Two indicator lamps sit on the circuit board of a wall outlet, and each needs its light brought to the face, so 4,000,000 of these are used a year. Heights are from the board's top, in mm. The lamp needs the first 1.4. A deck has an opening of 2.2 x 2.1 from 14.8 to 16.0, which widens to 3.1 x 2.1 from there to 18.5; the cover has a 2.2 square hole with 0.5 corner radii from 30.6 to its surface at 32.1. The second lamp's axis is 3.6 away, along the 2.1 side. The piece must not fall in or be pulled out, and sees only a fingertip, indoors.

Light wants a straight, even path, so this is a bar of clear flame-retardant polycarbonate, 2 x 2 mm and 30.9 mm long. It starts 1.4 mm above the board and ends 0.2 mm proud of the cover, where a small chamfer breaks the edge.

To hold it, the middle is widened to 3 mm from 16.0 to 30.6. That shoulder stands on the deck's step and ends under the cover, so the pipe is trapped both ways without glue or a clip. The widening goes only across the pair. Along the pair the bar stays 2 mm, which leaves 1.6 mm to its neighbour. The oblong shoulder also keys it in the deck's opening.

I mould it lying down in a polished cavity and gate it on the shoulder, so that neither end face carries a gate mark.

The part in CadQuery (millimetres):

```python
"""Light pipe. Z runs from the back of the outlet's housing, so the board's top is at 4.8."""

import cadquery as cq

RIM_Z = 20.8
BAND_Z = 36.9
BAND_UNDER_Z = 35.4
PIPE_W = 2
BOARD_Z, BOARD_T = 3.6, 1.2
BOARD_TOP = BOARD_Z + BOARD_T

pipe = (
    cq.Workplane("XY", origin=(0, 0, BOARD_TOP + 1.4))
    .rect(PIPE_W, PIPE_W)
    .extrude(BAND_Z + 0.2 - (BOARD_TOP + 1.4))
    .edges("|Z")
    .fillet(0.4)
    .faces(">Z")
    .edges()
    .chamfer(0.2)
)

# trapped between deck and cover
block = (
    cq.Workplane("XY", origin=(0, 0, RIM_Z))
    .rect(PIPE_W + 1, PIPE_W)
    .extrude(BAND_UNDER_Z - RIM_Z)
)

result = pipe.union(block)
```
